A steel ball screw hangs from the top of a 0.9 m aluminium column in a wafer lift and turns at up to 500 rpm; this part holds its lower bearing, 10 x 26 x 8 mm, with the underside 5 mm above the base plate. Between 15 and 40 °C the column outgrows the screw, so the bearing must be free to move lengthwise and carries no thrust; the screw's tail and a circlip reach down to 2 mm above the base. M5 screws come up through 5.5 mm holes in the base at ±20 mm sideways and ±11 mm front to back of the axis, reaching 11.5 mm above it, and are tightened once the nut has centred it; the column's channel is 85 mm wide, its floor 22.5 mm behind the axis and a stop bar 22 mm in front, and 200 are built a year.

The bearing must guide the screw sideways and yet slide lengthwise. Over 25 K the difference is 0.9 m x 25 K x 11.5 µm/(m·K) = 0.26 mm. A plain 26 mm bore therefore runs right through the block, with no shoulder to trap the outer ring, and the tail and circlip turn freely in its lower end.

The block is 18 mm high, which leaves 5 mm of bore above and below the bearing. A short cone at the top leads the bearing in.

With no thrust to carry, aluminium 6061-T6 is enough. Foot and bore are milled in one set-up, so the bore stands square to the base.

There are no dowels: the base's holes let the block shift 0.25 mm each way until the nut has centred it. At 54 x 36 mm it keeps 4 mm to the stop bar and 4.5 mm to the channel's floor, with at least 4.5 mm of wall round the bore.

The part in build123d (millimetres):

```python
"""Support block. The bearing's outer ring slides in its bore as the screw warms."""

from build123d import *

UP = (0, 0, 1)
FRONT = (0, 1, 0)
RIGHT = (1, 0, 0)
LEFT = (-1, 0, 0)


def both(*points):
    """Each point and its mirror image in x."""
    return [(side * x, *rest) for x, *rest in points for side in (-1, 1)]


def level(points, z):
    """Points (x, y) at height z."""
    return [(x, y, z) for x, y in points]


FLOATING = (10, 26, 8)
SUPPORT_W, SUPPORT_D, SUPPORT_H, SUPPORT_R = 54, 36, 18, 4
SUPPORT_SCREWS = both((20, -11), (20, 11))  # from below; tightened with the nut run down, which centres the block


def facing(point, out, x_dir=None):
    """A place at point, with its z along out."""
    return Plane(point, x_dir=x_dir or (FRONT if out in (LEFT, RIGHT) else RIGHT), z_dir=out).location


def places(points, out):
    return [facing(point, out) for point in points]


def outline(points, plane=Plane.XY, radius=0):
    with BuildSketch(plane, mode=Mode.PRIVATE) as sketch:
        with BuildLine():
            Polyline(points, close=True)
        make_face()
        if radius:
            fillet(sketch.vertices(), radius)
    return sketch.sketch


def turn(profile, mode=Mode.ADD):
    """Revolves points (r, z) about z."""
    revolve(outline(profile, Plane.XZ), Axis.Z, mode=mode)


def holes(points, out, steps):
    """A hole at each point of the face that looks along out; steps are (diameter, depth) from its mouth."""
    with BuildPart(mode=Mode.PRIVATE) as tool:
        turn([(0, 0), *((d / 2, -depth) for d, depth in steps), (0, -steps[-1][1])])
    with Locations(*places(points, out)):
        add(tool.part, mode=Mode.SUBTRACT)


def drill(points, out, d, depth):
    holes(points, out, [(d, 0), (d, depth)])


with BuildPart() as part:
    with BuildSketch():
        RectangleRounded(SUPPORT_W, SUPPORT_D, SUPPORT_R)
    extrude(amount=SUPPORT_H)
    holes([(0, 0, SUPPORT_H)], UP, [(FLOATING[1] + 1, 0), (FLOATING[1], 0.5), (FLOATING[1], SUPPORT_H)])
    drill(level(SUPPORT_SCREWS, SUPPORT_H), UP, 5, SUPPORT_H)

result = part.part
```
